Inside a battery module two 18650 cells lie side by side, 18.4 mm in diameter, 65 mm long and with their axes 20 mm apart. Once the cover is closed, two of its ribs, each 1.4 mm wide, run lengthwise above the crests of the cells with a gap of 2.6 mm. Something has to fill that gap so the cells can't rattle or lift when the module is pushed home, while taking up the tolerances of cells, holders and cover. It is fitted by hand before the cover goes on, and the cells reach 48 °C in charging. Each module has four such pairs, so 120,000 pieces are needed a year.

A soft pad takes up tolerances that a rigid rib on the cell could not. I use flame-retardant foam with adhesive on one face, die-cut from sheet, so it needs no mould and stays on the cells until the cover closes.

- The pad is 4 mm thick in a 2.6 mm gap, so the ribs squeeze it by 1.4 mm, or 35 %. If the gap grows by half a millimetre, it still presses.
- It is 30 mm wide and spans both crests, 20 mm apart, with 5 mm to spare on each side. One piece serves two cells, and careless placing does no harm.
- It is 30 mm long, under half the cell's length, which leaves the rest of the can open to the air.
- The corners are rounded to 1 mm, so they lift less easily.

CAD program (OpenSCAD, mm):

```openscad
// Foam pad.

$fn = 96;

cut_r = 1;
pad_size = [30, 30, 4];

// A die-cut pad with rounded corners.
module make_flat(size_x, size_y, thickness) {
    linear_extrude(height = thickness)
        offset(r = cut_r)
            square([size_x - 2 * cut_r, size_y - 2 * cut_r], center = true);
}

make_flat(pad_size[0], pad_size[1], pad_size[2]);
```
